Job: pass a servo's torque to a robot's shoulder shaft by friction, and slip at 4.5 N m when someone forces the arm. Ten a year. It runs dry; no oil or grease may come near.

Datum: the shaft's axis and the face of the friction lining; distances run toward the servo.
- Lining: 30 outside, 21 inside, fixed to the shaft.
- Shaft spigot: 6.95 across, reaches to 10.8, inside the part.
- On its other side a bronze washer (keyed to the spigot, so it turns with the shaft), disc springs, a washer and a screw head press with 710 N. The stack is 14 across and 11.3 long.
- Servo horn: face at 15, with four rubber bushes 7 across and 6 long on a circle of 23, each under a screw head 1.7 high. The horn must not push on the shaft.
- A stop pin, 6 across at radius 19, reaches to 4. A fixed plate with a hole of 35 ends at 5.
- Standoffs begin at radius 23.

Two friction faces and a bore must be true to each other, so this is a turned part, with friction face and bore finished in one chucking. Stainless 303 stays bare: it must run dry without rusting, and any coating would change the friction.

A floor 3 mm thick is squeezed between lining and bronze washer. Behind it a room 14.4 across and 11 deep takes the springs. The bore of 7 runs free on the spigot.

Four blind pockets, 7 across and 8 deep, slide over the bushes. Each bush carries 4.5 / (4 × 0.0115) = 98 N. The hub ends 1 mm short of the horn and the bushes' screw heads have 1.3 mm of free depth, so nothing pushes along the shaft.

The outside is stepped. Beside the stop pin it is 31 across, which clears the pin by 0.5. Past the pin's end it grows to 33, because the pockets need it: 1.5 mm of wall, where 31 would leave 0.5.

The model, in CadQuery:

```python
"""Slip hub. It is free on the shaft's spigot, and drives only by friction, on the lining and the keyed washer. Four pockets slide over the elastic bushes on the servo's horn.
The friction face is at z = -1 and the servo lies toward -z, so a distance s in the brief is at z = -1 - s."""

import math
import cadquery as cq


def ring(count, across, start=45):
    """Points evenly spaced on a circle."""
    return [(across / 2 * math.cos(math.radians(start + 360 * k / count)), across / 2 * math.sin(math.radians(start + 360 * k / count))) for k in range(count)]


LEAD_IN = 0.5
HORN_HIGH = 6
HORN_SCREWS = ring(4, 23)
SHOULDER_T = 6
STANDOFF_LONG = 16
HORN_FACE = HORN_HIGH - SHOULDER_T - STANDOFF_LONG
HORN_GAP = 1
COUPLING_BUSH = 7
COUPLING_POCKET = 8
LINING_Z = -1
SLIP_HUB = [(33, HORN_FACE + HORN_GAP, -SHOULDER_T), (31, -SHOULDER_T, LINING_Z)]
SLIP_BORE = 7
SPRING_ROOM = 14.4
SLIP_FLOOR_Z = LINING_Z - 3

(flange_d, flange_z0, flange_z1), (top_d, top_z0, top_z1) = SLIP_HUB

flange = (
    cq.Workplane("XY")
    .workplane(offset=flange_z0)
    .circle(flange_d / 2)
    .extrude(flange_z1 - flange_z0)
    .faces("|Z")
    .edges()
    .chamfer(LEAD_IN)
)
top = (
    cq.Workplane("XY")
    .workplane(offset=top_z0)
    .circle(top_d / 2)
    .circle(SLIP_BORE / 2)
    .extrude(top_z1 - top_z0)
    .faces(">Z")
    .edges()
    .chamfer(LEAD_IN)
)

under = cq.Workplane("XY").workplane(offset=flange_z0)
bore = under.circle(SLIP_BORE / 2).extrude(top_z1 - flange_z0)
spring_room = under.circle(SPRING_ROOM / 2).extrude(SLIP_FLOOR_Z - flange_z0)
pockets = under.pushPoints(HORN_SCREWS).circle(COUPLING_BUSH / 2).extrude(COUPLING_POCKET)

hub = flange.union(top).cut(bore).cut(spring_room).cut(pockets)

result = hub
```
